This part closes the right side of a small walking toy's sheet body and carries the right arm's pivot. Measure x outward from the body's centre plane, y from its fore-and-aft middle, z from the floor.

- Body wrap, 0.23 mm sheet: outer faces at y ±17.97 and z 68.72, 45° top shoulders with 2.8 mm legs, edge at x 20.47.
- Wrap slots, front and back: 1.45 wide × 2.8 high, centred at x 16.89, z 32.5, 46 and 59.5.
- Below the body, a skirt wall with its outer face at x 19 rises past z 27.
- Arm pivot: 4.0 mm shaft at y 0, z 48, rocking 25° about twice a second. Its shoulders leave x 20.67 to 21.1 for this part.
- A 4.4 mm winding key enters at y 0, z 34.
- The arm's plate sweeps past at x 21.9, the tabs folded under it at x 21.67, and the rivet head in its hand at x 21.5.
- Indoor use, finger pressure, no exposed raw edge round the body's side.
- 20,000 a year.

The pivot's shoulders leave 0.43 mm, so 0.23 mm steel fits with 0.1 mm free on each face. At 20,000 a year I blank and fold it in dies, then tin and lacquer it, which covers the cut edges.

The face is flat, with six flanges turned inward. Five are 3 mm deep and lap over the wrap with 0.05 mm play, so they hide its edge and stiffen the thin face. The bottom one stops at x 19.1, just short of the skirt, and closes the gap there. Each flange ends 0.2 mm short of its corners, so neighbouring bends don't collide.

Three tabs on the front flange and three on the rear, each 2.4 mm wide, push into the wrap's slots. The arm's hole is 4.15 mm for the 4.0 mm shaft. The keyhole is 5 mm, which leaves 0.3 mm round the key.

CAD program (CadQuery, mm):

```python
"""Right side. It is drawn at negative x, so outward is -x here."""

import math
import cadquery as cq

TIN, TIN_R = 0.23, 0.2  # thickness, inner bend radius
LAP = 0.05  # play under a flange
RELIEF = 0.2  # a flange stops short of its corner
TAB_W = 2.4
BODY_W, BODY_D, BODY_Z0, BODY_Z1, BODY_CHAMFER = 42, 36.5, 27, 69, 3
SIDE_FLANGE, SIDE_TAB_X, SIDE_TAB_ZS, SIDE_TAB_L = 3, 17.3, (32.5, 46, 59.5), 1.1
SKIRT_W = 38
KEYHOLE_D = 5
ROD_Z = 48
HUB_D = 4
ARBOR = (0, 34)
PLAY = 0.1
ROD = (0, ROD_Z)


def body_outline(inset):
    """Front foot, chamfered shoulders and rear foot of the body's side, in (y, z)."""
    y, top, chamfer_leg = BODY_D / 2 - inset, BODY_Z1 - inset, BODY_CHAMFER - inset * (1 - math.tan(math.pi / 8))
    half = [(y, BODY_Z0 + inset), (y, top - chamfer_leg), (y - chamfer_leg, top)]
    return half + [(-u, v) for u, v in half[::-1]]


def edge_plane(origin, along):
    """The plane of a flange's section: x points out of the sheet's edge, y to the outside, z runs along the edge."""
    return cq.Plane(origin=origin, xDir=along.cross(cq.Vector(1, 0, 0)), normal=along)


def flange(plane, reach, length):
    """A strip bent square off the face, down to the given reach."""
    face, bend = BODY_W / 2, TIN + TIN_R
    return (
        cq.Workplane(plane)
        .workplane(offset=RELIEF)
        .moveTo(-0.5, face)
        .lineTo(0, face)
        .tangentArcPoint((bend, face - bend), relative=False)
        .lineTo(bend, reach)
        .lineTo(TIN_R, reach)
        .lineTo(TIN_R, face - bend)
        .tangentArcPoint((0, face - TIN), relative=False)
        .lineTo(-0.5, face - TIN)
        .close()
        .extrude(length - 2 * RELIEF)
    )


def tab(plane, reach, middle):
    """A strip on a flange's rim, with its last, square bend closed."""
    bend = TIN + TIN_R
    low = SIDE_TAB_X - TIN / 2
    tip = bend - TIN / 2 - SIDE_TAB_L
    return (
        cq.Workplane(plane)
        .workplane(offset=middle - TAB_W / 2)
        .moveTo(bend, reach + 0.5)
        .lineTo(bend, low + bend)
        .tangentArcPoint((0, low), relative=False)
        .lineTo(tip, low)
        .lineTo(tip, low + TIN)
        .lineTo(0, low + TIN)
        .tangentArcPoint((TIN_R, low + bend), relative=False)
        .lineTo(TIN_R, reach + 0.5)
        .close()
        .extrude(TAB_W)
    )


def side_panel():
    """A flat face with six flanges. All but the bottom one lap over the wrap."""
    corners = body_outline(TIN + TIN_R)
    panel = cq.Workplane("YZ", origin=(-BODY_W / 2, 0, 0)).polyline(corners).close().extrude(TIN)
    for k, (a, b) in enumerate(zip(corners, corners[1:] + corners[:1])):
        along = cq.Vector(0, b[0] - a[0], b[1] - a[1])
        plane = edge_plane((0, *a), along)
        reach = BODY_W / 2 - SIDE_FLANGE if k < 5 else SKIRT_W / 2 + 2 * LAP
        panel = panel.union(flange(plane, reach, along.Length))
        for z in SIDE_TAB_ZS if k in (0, 4) else ():
            panel = panel.union(tab(plane, reach, abs(z - a[1])))
    return panel


holes = (
    cq.Workplane("YZ", origin=(-BODY_W / 2 - 1, 0, 0))
    .moveTo(*ROD)
    .circle((HUB_D + 1.5 * PLAY) / 2)
    .moveTo(*ARBOR)
    .circle(KEYHOLE_D / 2)
    .extrude(2)
)

result = side_panel().cut(holes)
```
